Each of our grinder's two doors has a slotted stay that stops it at 115 degrees. Design the fixed anchor for the stay's far end, under the top of the doorway.

Measure from the fascia's front face, the underside of the top reveal and the door's hinge axis. The stay turns on a shoulder screw with an M5 thread 9.5 mm long. Its shoulder must seat 16 mm below the reveal, 135 mm from the hinge axis toward the middle and 39 mm behind the front. The reveal is 3 mm steel and ends 47 mm behind the front. A sponge strip lies against it from 20 to 30 mm behind the front. A cable grommet 10 mm across sits 163 mm from the hinge axis.

A hand pushing the open door with 40 N, 274 mm from its hinge, loads the stay at a lever of 52 mm, so it pulls with about 210 N. Water mist reaches the place. We need 80 a year.

The screw needs a seat 16 mm below the reveal and more thread than 3 mm of sheet can give: at 0.8 mm pitch the reveal alone would hold under four turns. A solid block welded under it gives both.

The depth follows from the neighbours. With the screw 39 mm behind the front, a block 16 mm deep runs from 31 to 47 mm. It clears the sponge strip by 1 mm and ends level with the reveal's back edge. That gap has no room for a weld bead, so the lug is welded at its two ends and not along its front. Drop and depth are then both 16 mm, so the lug is a piece of 16 mm square bar, sawn 32 mm long. That length stays 7 mm clear of the grommet.

The M5 thread goes right through, which avoids a blind tap, and takes the screw's full 9.5 mm. The 210 N pull is small for this section, so S235 is enough; it also welds readily to the reveal. The lug is powder-coated together with the fascia, which protects the weld from the mist.

The model, in build123d:

```python
"""Reveal lug, drawn upside down about its screw: the shoulder seats on z = 0, and the face at z = -16 is welded to the reveal."""

from build123d import *

UP = (0, 0, 1)
DOWN = (0, 0, -1)
RIGHT = (1, 0, 0)
BACK = (0, 1, 0)
CUT = Mode.SUBTRACT
LINK_LUG_L, LINK_LUG_W, LINK_DROP = 32, 16, 16  # the lugs end this far under the top reveal


def span(size, middle=0):
    return middle - size / 2, middle + size / 2


def at(point, way=UP):
    """A place whose z axis points along way."""
    return Plane(point, x_dir=UP if way[0] and way[1] else BACK if way[0] else RIGHT, z_dir=way).location


def block(x, y, z, mode=Mode.ADD, r=0, along=Axis.Z):
    """A box between three spans, with the edges along one axis rounded."""
    box = Solid.make_box(*(abs(b - a) for a, b in (x, y, z)), Plane((min(x), min(y), min(z))))
    add(box.fillet(r, box.edges().filter_by(along)) if r else box, mode=mode)


def rods(d, length, points, way=UP, mode=Mode.ADD):
    with Locations(*[at(p, way) for p in points]):
        Cylinder(d / 2, length, align=(Align.CENTER, Align.CENTER, Align.MIN), mode=mode)


def drill(d, depth, points, way=DOWN):
    rods(d, depth, points, way, CUT)


height = LINK_DROP

with BuildPart() as lug:
    block(span(LINK_LUG_L), span(LINK_LUG_W), (-height, 0))
    drill(5, height, [(0, 0, 0)])

result = lug.part
```
